Design the pump wheel of a pool-cleaning robot. It sits on an upright motor shaft and drives filtered water straight up: 40 m3/h against about 5.5 kPa at 3,000 rpm. The motor gives 0.42 N m continuously and turns anticlockwise seen from above.

Heights count from the shaft's shoulder. Above it the shaft is 6 mm thick with one flat, 5 across, and ends at 16.7; an M3 screw with a 9 mm washer goes into its end. The wheel runs in a fixed round throat of 87 mm bore, straight from 2 to 15, which then flares. Fine grit that passes 50 micrometre cloth comes through, in chlorinated water to 35 °C. One to a machine makes 1,500 a year.

Much flow against little pressure calls for an axial wheel. At 84 mm it leaves 1.5 all round in the throat. The hub is 34 across and 17 high, so the open ring is 4,630 mm2. Blades with a lead of 54 mm would push 0.054 x 50 x 0.00463 = 0.0125 m3/s, or 45 m3/h without slip; that leaves some 11 percent of slip for the 40 wanted, to be proved on test.

I mould it in glass-filled polypropylene. The three blades each span 50 degrees and never overlap seen from above, so the mould opens straight along the shaft with no slides. Measured along the shaft, they are 2.8 thick in the middle and thin to 1 at both edges.

The hub is hollow from below, with walls of about 3 mm. The flat in its bore takes the torque, and the washer holds it down.

The part in CadQuery (millimetres):

```python
"""Impeller."""

import math
import cadquery as cq

FINE_DRAFT = 0.52
IMPELLER_D = 84
IMPELLER_HUB = (34, 17)
BLADES = 3
BLADE_SWEEP, BLADE_LEAD, BLADE_T, BLADE_EDGE = 50, 54, 2.8, 1


def tan(angle):
    return math.tan(math.radians(angle))


def turned(*corners):
    """A solid of revolution about z from corners (r, z)."""
    return cq.Workplane("XZ").polyline(corners).close().revolve(360, (0, 0, 0), (0, 1, 0))


def blade_height(angle):
    return IMPELLER_HUB[1] / 2 - angle * BLADE_LEAD / 360


def helicoid(r0, r1, low, high, edge=1):
    """A solid from low to high above a blade's middle; it thins to the fraction edge at both ends."""
    def section(f):
        angle, thin = f * BLADE_SWEEP / 2, 1 - (1 - edge) * f * f
        z0, z1 = [blade_height(angle) + thin * z for z in (low, high)]
        c, s = math.cos(math.radians(angle)), math.sin(math.radians(angle))
        corners = [(r0, z0), (r1, z0), (r1, z1), (r0, z1)]
        return cq.Wire.makePolygon([cq.Vector(r * c, r * s, z) for r, z in corners], close=True)
    return cq.Workplane(obj=cq.Solid.makeLoft([section(k / 3) for k in range(-3, 4)]))


def pump_tip(d, over_flat, h, draft):
    """A round end with one flat."""
    pillar = cq.Workplane(obj=cq.Solid.makeCone(d / 2, d / 2 - h * tan(draft), h))
    block = cq.Workplane("XY").center(over_flat - 1.5 * d, 0).rect(2 * d, 2 * d).extrude(h, taper=draft)
    return pillar.intersect(block)


d, h = IMPELLER_HUB
hub = turned((0, 0), (d / 2 - 0.15, 0), (d / 2, h / 2), (d / 2 - 0.15, h), (0, h)).faces(">Z").edges().fillet(1.5)
pocket = turned((6, -1), (d / 2 - 3, -1), (d / 2 - 3.2, h - 3), (6.2, h - 3)).faces(">Z").edges().fillet(1)
blade = helicoid(d / 2 - 2, IMPELLER_D / 2, -BLADE_T / 2, BLADE_T / 2, BLADE_EDGE / BLADE_T)

impeller = hub
for k in range(BLADES):
    impeller = impeller.union(blade.rotate((0, 0, 0), (0, 0, 1), k * 360 / BLADES))

result = impeller.cut(pocket).cut(pump_tip(6.35, 5.35, h, FINE_DRAFT))
```
